- Rides above a telescopic boom, fixed at the nose of its inner section. It houses the front of the telescope cylinder and carries the tilt cylinder's foot.
- Datum: axis of the 20 mm cross pin that holds the telescope cylinder's eye.
- The eye is 65.7 mm wide. Behind it runs a 48 mm barrel on the same centreline, with an 8 mm oil pipe close beside it.
- Two side plates, inner faces 76.2 mm apart, hold the tube from 35 mm behind the pin forward.
- Two lugs stand on top, from 614 to 485 mm behind the pin. Their eye is 580 mm behind and 113 mm above it.
- Tilt load at that eye, with the cylinder at 180 bar: a pull of 13.8 kN forward, up to 3.6° upward, or a push of 22.6 kN backward, up to 3.6° downward.
- The outer boom's top face lies 43.7 mm below the pin and slides past.
- 40 a year.

The tube is a cantilever held at its front end. The tilt cylinder's push is the harder case: at the side plates it bends the tube with 22.6 x 0.113 + 1.42 x 0.545 = 3.3 kN m. It must also swallow a 48 mm barrel with a pipe, so a closed box suits both jobs.

I saw it from S355 rectangular tube, 76.2 x 63.5 mm with a 4.76 mm wall. The width fills the gap between the side plates. Inside there are 54 mm of height, which leaves 3 mm above and below the barrel, and the pipe fits into a corner. The section modulus is about 22 cm³, so bending comes to some 151 MPa, against a yield of 355 MPa. The underside clears the outer boom by 12 mm.

The length is 665 mm: 45 mm ahead of the pin and 620 mm behind it, just past the lugs. The only machining is the 20 mm hole through both walls. The ends stay open for barrel and pipe.

CAD program (FreeCAD, mm):

```python
"""Carrier tube. x runs forward along the boom and z up; the cross pin's axis lies at x = 1580, z = 0."""

import FreeCAD as App
import Part
from FreeCAD import Vector

T5 = 4.76
Y = Vector(0, 1, 0)
SMALL_PIN = 20
INNER_W = 76.2
TELE_NOSE_X = 1580
CARRIER_H, CARRIER_FROM, CARRIER_TO = 63.5, 960, 1625


def rounded_bar(w, h, r):
    length = CARRIER_TO - CARRIER_FROM
    bar = Part.makeBox(length, w, h, Vector(CARRIER_FROM, -w / 2, -h / 2))
    return bar.makeFillet(r, [e for e in bar.Edges if abs(e.Length - length) < 1e-6])


def box_section(w, h, wall):
    outer = rounded_bar(w, h, 2 * wall)
    inner = rounded_bar(w - 2 * wall, h - 2 * wall, wall)
    return outer.cut(inner)


tube = box_section(INNER_W, CARRIER_H, T5)
pin_hole = Part.makeCylinder(SMALL_PIN / 2, INNER_W, Vector(TELE_NOSE_X, -INNER_W / 2, 0), Y)

result = tube.cut(pin_hole)
Part.show(result)
```
